Between a robot's forearm and its roll reducer sits a housing for a pair of spur gears in grease. Datum: the forearm's end face, z = 0, with the roll axis at the origin.

- Forearm, from below: ten M8 on Ø206 at 270° ±12, 36, 54, 72 and 90; ten at (±102, 50), (±98, 100), (±94, 150), (±74, 191), (±25, 198). Ø8 dowels at (±100, 75).
- Motor at (0, 108) on z = 0: pilot Ø110, four M8 on Ø145 from 45°.
- Reducer: seat at z = 72, flange Ø250, pilot Ø200, body down to z = 56; 14 M10 on Ø228, 22.5° apart from 11.25°, none at 78.75° and 101.25°.
- Gear Ø160, z = 25 to 43; pinion Ø64 at (0, 108), z = 24 to 44.
- Gear's bearing: outside Ø90, z = 13 to 23, with 0.5 mm of end float; the gear's second bearing sits in the reducer. Lip seal Ø65 × 8 below it.
- Zeroing block on a face at x = -129: M8 at y = 12 and 40, z = 52.
- Zeroing gauge: a reamed hole Ø6, 8 deep, that points at the axis from radius 132 at -30°, z = 60. Its partner is on the wrist housing.
- Sensors on a face at x = -140: M6 at y = -26, 0 and 60, z = 14. Two Ø9 holes for cable ties at (-131, -13) and (-131, 74).
- Loads: 5.6 kN·m bending, 2 kN·m torque.
- 300 a year.

Everything here hangs on two parallel faces 72 mm apart, so the piece is a short drum that is milled from both ends. Ductile iron gives strong threads for the 14 M10 and 20 M8 that carry 5.6 kN·m.

It is sand cast with an inner core and a ring core in two halves. The inner core forms the gear chamber and the pinion's pocket. The ring forms the drum's outside above the parting line, where the drum widens from about Ø224 to Ø250 for the reducer's flange. The two can't be one piece: the widening wall between them would lock in the core box.

The cast chamber is 4 mm clear of the gear's tips, and the pinion's pocket 7 to 8 mm. A wall of about 15 mm closes that pocket on the outside.

From the reducer's side I mill the seat, the pilot, the chamber's floor and the bearing's seat. The bearing's seat is 0.5 mm deeper than the bearing needs, which gives the float. From the forearm's side come the joint face, the motor's pilot with a rebate for an O-ring, and the lip seal's seat.

A raised pad at x = -129 takes the zeroing block. A tapped port beside the pinion vents the grease room.

CAD program (CadQuery, mm):

```python
"""Roll housing. Here z is measured from the elbow's axis: the forearm's end face, the brief's z = 0, is at z = 1072."""

import math
import cadquery as cq

X, Y, Z = cq.Vector(1, 0, 0), cq.Vector(0, 1, 0), cq.Vector(0, 0, 1)
STOCK = 3  # machining allowance on castings
DRAFT = 1.2
LEAD_IN = 1
RING_PLAY = 0.02
DOWEL = (8, 20)
ZERO_PIN = (6, 8)  # reamed holes for the zeroing gauges: diameter and depth
DRILL_POINT, REAM_SHORT = 0.3, 0.5  # height of a 118 degree point, in diameters; a reamer stops short of it
PITCH = {6: 1, 8: 1.25, 10: 1.5}
TAP_DRILL = {6: 5, 8: 6.8, 10: 8.5}
PLUG_D = 10
PLUG_LENGTH = 8
REBATE = (2.7, 1.5)
PILOT_DEPTH = 5
MOTOR_PILOT, MOTOR_CIRCLE = 110, 145

# The roll reducer; lengths are measured from its carrier's face toward -z
UNIT_SEAT, UNIT_LENGTH = 78, 94
UNIT_FLANGE, UNIT_PILOT, UNIT_CIRCLE = 250, 200, 228

GEAR_FLOAT = 0.5  # of a centre gear between its two bearings, so that the bolted stack can't clamp them
FOREARM_END = 1072
END_PLAN = ((0, 0, 112), (52, 158, 50), (-52, 158, 50))
ROLL_FACE = 1222
ROLL_SEAT, ROLL_PARTING = ROLL_FACE - UNIT_SEAT, 1098
ROLL_DRUM = ((111, FOREARM_END - STOCK), (112, ROLL_PARTING), (117, 1112), (125, 1126), (125, ROLL_SEAT + STOCK))
GEAR_TIP, PINION_TIP = 80, 32
ROLL_CENTRES = 108
ROLL_BEARING, ROLL_BEARING_Z = (70, 90, 10), 1085
ROLL_FLOOR = ROLL_BEARING_Z + ROLL_BEARING[2] - 1
ROLL_SEAL = (50, 65, 8)
ROLL_ZERO = (132, -30)  # radius and angle of the zeroing pad, here and on the wrist housing
BLOCK_PAD, SENSOR_PAD = (-129, -2, 54, 1104), (-140, -38, 84)  # face, from y, to y (, from z)


def evenly(count, first=0):
    return tuple(first + 360 * k / count for k in range(count))


def polar(r, angle):
    return r * math.cos(math.radians(angle)), r * math.sin(math.radians(angle))


ROLL_BOLTS = tuple(a for a in evenly(16, 11.25) if abs(a - 90) > 15)  # none over the pinion
END_POINTS = [polar(103, 270 + side * a) for a in (12, 36, 54, 72, 90) for side in (1, -1)] + [(side * x, y) for x, y in ((102, 50), (98, 100), (94, 150), (74, 191), (25, 198)) for side in (1, -1)]


def oblong(length, width, r, at=(0, 0)):
    """A rounded rectangle, as the circles (u, v, r) that its outline runs round."""
    u, v = length / 2 - r, width / 2 - r
    return tuple((at[0] + a, at[1] + b, r) for a, b in ((u, v), (-u, v), (-u, -v), (u, -v)))


def inset(circles, by):
    return tuple((u, v, r - by) for u, v, r in circles)


def tangents(circles):
    """The outward normal's angle along each straight of an outline that runs anticlockwise round circles."""
    return [math.degrees(math.atan2(v1 - v0, u1 - u0) - math.acos((r0 - r1) / math.hypot(u1 - u0, v1 - v0)))
            for (u0, v0, r0), (u1, v1, r1) in zip(circles, (*circles[1:], circles[0]))]


def bends(circles):
    """Start, middle and end of the outline's arc on each circle."""
    normals, arcs = tangents(circles), []
    for k, (u, v, r) in enumerate(circles):
        sweep = (normals[k] - normals[k - 1]) % 360
        turns = [polar(r, normals[k - 1] + sweep * share) for share in (0, 0.5, 1)]
        arcs.append([(u + x, v + y) for x, y in turns])
    return arcs


def outline(circles, z):
    """The outline round circles, at height z."""
    arcs = bends(circles)
    wire = cq.Workplane("XY", origin=(0, 0, z)).moveTo(*arcs[0][0])
    for k, (start, middle, end) in enumerate(arcs):
        if k:
            wire = wire.lineTo(*start)
        wire = wire.threePointArc(middle, end)
    return wire.close()


def spin(profile, y=0):
    """Revolves a half section (r, z) about the upright axis at y."""
    return cq.Workplane("XZ", origin=(0, y, 0)).polyline(profile).close().revolve(360, (0, 0, 0), (0, 1, 0))


def disc(d, z, height, y=0):
    return cq.Workplane("XY", origin=(0, y, z)).circle(d / 2).extrude(height)


def bore(d, floor, mouth, y=0):
    """A finished bore, with a lead-in at its mouth."""
    r, out = d / 2, math.copysign(1, mouth - floor)
    return spin([(0, floor), (r, floor), (r, mouth - out * LEAD_IN), (r + LEAD_IN + 0.1, mouth + out * 0.1), (0, mouth + out * 0.1)], y)


def drill(points, way, d, depth, size=0, thread=0, reamed=False):
    """Like holes, drilled from their points along way; thread is the tapped length."""
    r = d / 2
    mouth = [(0, 1), (size / 2, 1), (size / 2, -thread), (r, -thread)] if thread else [(0, 1), (r, 1)]
    floor = -depth - REAM_SHORT * reamed
    bit = spin([*mouth, (r, floor), (0, floor - DRILL_POINT * d)]).val()
    return cq.Workplane("XY").newObject([bit.moved(cq.Plane(origin=p, normal=way * -1).location) for p in points])


def tapped(points, way, size, thread):
    return drill(points, way, TAP_DRILL[size], thread + 3 * PITCH[size], size, thread)


def roll_body():
    low = FOREARM_END - STOCK
    drum = spin([(0, low), *ROLL_DRUM, (0, ROLL_SEAT + STOCK)])
    drum = drum.edges().filter(lambda e: abs(e.Center().z - 1112) < 0.1).fillet(30)
    drum = drum.edges().filter(lambda e: abs(e.Center().z - 1126) < 0.1).fillet(20)
    end = outline(inset(END_PLAN, -0.6), ROLL_PARTING).extrude(low - ROLL_PARTING, taper=DRAFT)
    dome = spin([(0, ROLL_PARTING - 1), (56, ROLL_PARTING - 1), (53, ROLL_SEAT - 4), (0, ROLL_SEAT - 4)], ROLL_CENTRES)
    dome = dome.faces(">Z").edges().fillet(10)

    face, near, far = SENSOR_PAD
    sensor_pad = outline(oblong(60, far - near, 6, (face + 30, (near + far) / 2)), ROLL_PARTING).extrude(FOREARM_END + 1 - ROLL_PARTING, taper=DRAFT)
    face, near, far, z = BLOCK_PAD
    block_pad = outline(oblong(50, far - near, 4, (face + 25, (near + far) / 2)), z).extrude(ROLL_SEAT - 1 - z)
    radius, angle = ROLL_ZERO
    zero_pad = outline(oblong(22, 30, 4, (radius - 11, 0)), ROLL_SEAT - 24).extrude(23).rotate((0, 0, 0), (0, 0, 1), angle)
    return drum.union(end).union(dome).union(sensor_pad).union(block_pad).union(zero_pad)


def roll_room():
    """The gear chamber with the pinion's pocket."""
    low, top, gear, pilot = FOREARM_END - STOCK - 1, ROLL_SEAT + STOCK + 1, GEAR_TIP + 4, UNIT_PILOT / 2 - STOCK
    step, seat = ROLL_FACE - UNIT_LENGTH + 1, ROLL_BEARING[1] / 2 - STOCK
    chamber = spin([(0, low), (29, low), (29, ROLL_BEARING_Z + 2), (seat, ROLL_BEARING_Z + 2), (seat, ROLL_FLOOR + 2), (gear, ROLL_FLOOR + 2), (gear, step), (pilot, step), (pilot, top), (0, top)])
    pocket = spin([(0, low), (PINION_TIP + 8, low), (PINION_TIP + 7, step), (0, step)], ROLL_CENTRES)
    return chamber.union(pocket)


seats = [
    # face for the forearm and the motor
    outline(inset(END_PLAN, -3), FOREARM_END).extrude(-STOCK - 1),
    # motor pilot
    bore(MOTOR_PILOT, FOREARM_END + PILOT_DEPTH, FOREARM_END, ROLL_CENTRES),
    # rebate for the O-ring
    disc(MOTOR_PILOT + 2 * REBATE[0], FOREARM_END, REBATE[1], ROLL_CENTRES),
    # seat of the lip seal
    bore(ROLL_SEAL[1], FOREARM_END + ROLL_SEAL[2] + 1, FOREARM_END),
    # seat of the roll reducer
    disc(UNIT_FLANGE + 40, ROLL_SEAT, STOCK + 1),
    # pilot of the roll reducer
    bore(UNIT_PILOT, ROLL_FACE - UNIT_LENGTH - 2, ROLL_SEAT),
    # floor of the gear chamber
    disc(2 * GEAR_TIP + 6, ROLL_FLOOR, STOCK + 1),
    # seat of the centre gear's bearing
    bore(ROLL_BEARING[1] + RING_PLAY, ROLL_BEARING_Z - GEAR_FLOAT, ROLL_FLOOR),
    # relief under the inner ring
    disc(ROLL_BEARING[1] - 8, ROLL_BEARING_Z - GEAR_FLOAT - 1, 2),
]

motor_points = [polar(MOTOR_CIRCLE / 2, a) for a in evenly(4, 45)]
zero_point = cq.Vector(*polar(*ROLL_ZERO), 0)
holes = [
    drill([(-131, -13, ROLL_PARTING), (-131, 74, ROLL_PARTING)], Z * -1, 9, ROLL_PARTING - FOREARM_END),  # for cable ties
    # forearm: screws and dowels
    tapped([(x, y, FOREARM_END) for x, y in END_POINTS], Z, 8, 15),
    drill([(100, 75, FOREARM_END), (-100, 75, FOREARM_END)], Z, DOWEL[0], DOWEL[1] / 2 + 2, reamed=True),
    # motor
    tapped([(x, ROLL_CENTRES + y, FOREARM_END) for x, y in motor_points], Z, 8, 15),
    # case of the roll reducer
    tapped([(*polar(UNIT_CIRCLE / 2, a), ROLL_SEAT) for a in ROLL_BOLTS], Z * -1, 10, 19),
    # block pad
    tapped([(BLOCK_PAD[0], y, 1124) for y in (12, 40)], X, 8, 11),
    # vent, tapped for its plug
    drill([(0, ROLL_CENTRES + 55, 1112)], Y * -1, TAP_DRILL[PLUG_D], 19, PLUG_D, PLUG_LENGTH + 3),
    # sensor pad
    tapped([(SENSOR_PAD[0], y, 1086) for y in (-26, 0, 60)], X, 6, 10),
    # zeroing gauge; points at the axis
    drill([zero_point + Z * (ROLL_SEAT - 12)], zero_point.normalized() * -1, *ZERO_PIN, reamed=True),
]

part = roll_body().cut(roll_room())
for tool in seats + holes:
    part = part.cut(tool)

result = part
```
